Please design the door that closes a small robot's battery bay from below. Heights z are from the floor, y runs rearward from the axle, x from the middle.

- Opening: x ±45.5 from y -17.9 to 14, then x ±54.8 to y 44.9. The door's plate may fill z 15 to 18.5.
- Front wall: four windows 6 mm wide at x ±15.1 and ±35, from ledges at z 17.8 up to z 20, open to y -19.4.
- Rear: two shafts at x ±30.5, 9.6 wide, y 43.8 to 48.6, open upward through the deck, whose top is at z 26.
- Cells: up to 14.5 mm thick, lying crosswise at z 25.6, free to rise to the bay's ceiling at z 33, and at y -9.25, 5.25, 22.25 and 36.75. A partition at y 12.9 to 14.6 may be notched up to z 21.7.

Thumbs must open it from above the deck, without a tool. Shaken upside down, the cells push with about 15 N. We need 20,000 a year, from a mould without side cores.

The door must hold 15 N and still open by thumb from above, so it hooks in at the front and latches at the rear. I mould it in ABS in one piece. Four tabs, 5.4 mm wide, reach 1.3 mm over the front ledges.

At the rear, two U-shaped springs rise through the shafts. Their legs are 1 mm thick and 9 mm wide, with a 1.4 mm slit between them, and two prongs on each catch 1 mm over the deck's edge. The prongs end above the deck, where thumbs press them in and down. Their undersides lie 0.15 mm above the deck, so that they can snap home.

The plate is 2.2 mm thick and 0.15 mm smaller than the opening all round. The thickest cells lie on it 0.05 mm above their place, and clear the ceiling by 0.1 mm. Four ribs, 1.4 mm thick, cradle the cells, and they pass the partition through its notches. They are cut through for about 3 mm under each cell, so they hardly stiffen the plate. Taken as a bare strip of ABS (2200 MPa), 91 mm wide and held at its ends 64 mm apart, it bows about 0.3 mm under an even 15 N, and somewhat more between the latches; I accept that. Blades in the lower mould half form the slits and the undersides of the prongs, so the mould opens straight. The latches' hold when shaken is to be tested.

CAD program (CadQuery, mm):

```python
"""Battery lid."""

import math
import cadquery as cq

FINE_DRAFT = 0.5
SIDES = (1, -1)
DECK_Z = 26.0
RIM_FLAT = 82.0
RIB_T = 1.4
CELL_PITCH = 14.5
ROOF_Z = 35.5
BAY_Z = 16.2
BAY_FRONT, BAY_STEP, BAY_REAR = -19.4, 12.45, 46.4
BAY_NARROW, BAY_WIDE = 47.0, 56.3
BAY_RIM = 1.5
LID_T, LID_PLAY = 2.2, 0.15
LID_RIBS_X, LID_RIB_Z = (7.0, 20.0), 21.4
CELL_Z = 25.6
FRONT_CELLS_Y = -2.0
REAR_CELLS_Y = 29.5
TABS_X = (15.1, 35.0)
TAB_RECESS_W = 6.4
TAB_RECESS_Y = BAY_FRONT + BAY_RIM - 0.1
TAB_LEDGE_Z = 17.8
LATCH_X, LATCH_W, LATCH_T, LATCH_GAP, LATCH_TOP = 30.5, 9.0, 1.0, 1.4, 32.0
LATCH_Y = 44.6
LATCH_END = 24.6
LATCH_EDGE_Y = 48.6
LATCH_CATCH = 1.0
PRONG_W = 2.2
SNAP_PLAY = 0.15  # behind a hook that has caught


def polar(r, degrees):
    return r * math.cos(math.radians(degrees)), r * math.sin(math.radians(degrees))


def lean(rise, angle=FINE_DRAFT):
    return abs(rise) * math.tan(math.radians(angle))


def along_x(points, x0, x1):
    """A polygon in y and z, extruded from x0 to x1."""
    return cq.Workplane("YZ", origin=(x0, 0, 0)).polyline(points).close().extrude(x1 - x0)


def keyhole(centre, radius, end, x0, x1):
    """A round top about centre, with flanks that open toward the height end, extruded from x0 to x1."""
    y, z = centre
    near, drop = polar(radius, FINE_DRAFT)
    far = near + lean(z - end + drop)
    return (
        cq.Workplane("YZ", origin=(x0, 0, 0))
        .moveTo(y - near, z + drop)
        .threePointArc((y, z + radius), (y + near, z + drop))
        .lineTo(y + far, end)
        .lineTo(y - far, end)
        .close()
        .extrude(x1 - x0)
    )


def open_below(x0, x1, y0, y1, top):
    """A block of the given size at its top, whose walls lean out on the way down through the lid."""
    bottom = BAY_Z - 1
    grow = 2 * lean(top - bottom)
    return (
        cq.Workplane("XY", origin=((x0 + x1) / 2, (y0 + y1) / 2, bottom))
        .rect(abs(x1 - x0) + grow, abs(y1 - y0) + grow)
        .extrude(top - bottom, taper=FINE_DRAFT)
    )


def rows(middle, pitch=CELL_PITCH):
    return middle - pitch / 2, middle + pitch / 2


LATCH_MIDDLE = LATCH_Y + LATCH_T + LATCH_GAP / 2
LATCH_R = LATCH_T + LATCH_GAP / 2


def make_latch():
    """A U-spring with a prong on each side of its short leg."""
    centre = (LATCH_MIDDLE, LATCH_TOP - LATCH_R)
    face, tip = LATCH_MIDDLE + LATCH_R - 0.2, LATCH_EDGE_Y + LATCH_CATCH
    latch = keyhole(centre, LATCH_R, BAY_Z, 0, BAY_WIDE)
    prong = [(face, DECK_Z), (tip, DECK_Z), (tip, DECK_Z + 0.7), (face, LATCH_TOP - LATCH_R)]
    for way in SIDES:
        x0, x1 = sorted((LATCH_X + way * LATCH_W, LATCH_X + way * (LATCH_W / 2 - PRONG_W)))
        latch = latch.union(along_x(prong, x0, x1))
    latch = latch.intersect(
        cq.Workplane("XY", origin=(LATCH_X, RIM_FLAT / 2, BAY_Z))
        .rect(LATCH_W, RIM_FLAT)
        .extrude(ROOF_Z - BAY_Z, taper=FINE_DRAFT)
    )

    # The slit of the U-spring, and the ways under its short leg and its prongs, open below
    left, right = LATCH_X - LATCH_W / 2 - 0.3, LATCH_X + LATCH_W / 2 + 0.3
    latch = latch.cut(keyhole(centre, LATCH_GAP / 2, BAY_Z - 1, left, right))
    latch = latch.cut(open_below(left, right, LATCH_MIDDLE, LATCH_EDGE_Y + 2, LATCH_END))
    for way in SIDES:
        x = LATCH_X + way * LATCH_W / 2
        latch = latch.cut(
            open_below(x + way * 0.3, x - way * PRONG_W, LATCH_MIDDLE + LATCH_R, LATCH_EDGE_Y + 2, DECK_Z + SNAP_PLAY)
        )
    return latch


def make_battery_lid():
    """It hooks in at the front. Its two U-springs catch over the deck, where the thumbs press their prongs in and down to open it."""
    inset = BAY_RIM + LID_PLAY
    half = [(BAY_NARROW - inset, BAY_FRONT + inset), (BAY_NARROW - inset, BAY_STEP + inset),
            (BAY_WIDE - inset, BAY_STEP + inset), (BAY_WIDE - inset, BAY_REAR - inset)]
    lid = (
        cq.Workplane("XY", origin=(0, 0, BAY_Z))
        .polyline(half + [(-x, y) for x, y in reversed(half)])
        .close()
        .extrude(LID_T)
    )
    lid = lid.edges("|Z").edges("<Y").fillet(3.2 - inset)
    lid = lid.edges("|Z").edges("<X or >X").fillet(2.2 - inset)
    lid = lid.faces("<Z").edges().chamfer(0.3)

    fittings = make_latch()
    tab = [(TAB_RECESS_Y + 2.4, TAB_LEDGE_Z + 0.1), (BAY_FRONT + 0.2, TAB_LEDGE_Z + 0.1), (BAY_FRONT + 0.2, TAB_LEDGE_Z + 1.1),
           (BAY_FRONT + 0.7, TAB_LEDGE_Z + 1.6), (TAB_RECESS_Y + 1.4, TAB_LEDGE_Z + 1.6), (TAB_RECESS_Y + 2.4, BAY_Z + LID_T)]
    for x in TABS_X:
        fittings = fittings.union(along_x(tab, x - TAB_RECESS_W / 2 + 0.5, x + TAB_RECESS_W / 2 - 0.5))

    # Ribs that cradle the cells; they are cut through under each cell
    axes = rows(FRONT_CELLS_Y) + rows(REAR_CELLS_Y)
    cradles = (
        cq.Sketch()
        .push([((axes[0] + axes[-1]) / 2, (BAY_Z + LID_T + LID_RIB_Z) / 2)])
        .rect(axes[-1] - axes[0], LID_RIB_Z - BAY_Z - LID_T)
        .reset()
        .push([(y, CELL_Z) for y in axes])
        .circle(CELL_PITCH / 2 + 0.1, mode="s")
        .reset()
    )
    for x in LID_RIBS_X:
        fittings = fittings.union(
            cq.Workplane("YZ", origin=(x - RIB_T / 2, 0, 0)).placeSketch(cradles).extrude(RIB_T)
        )

    return lid.union(fittings).union(fittings.mirror("YZ"))


result = make_battery_lid()
```
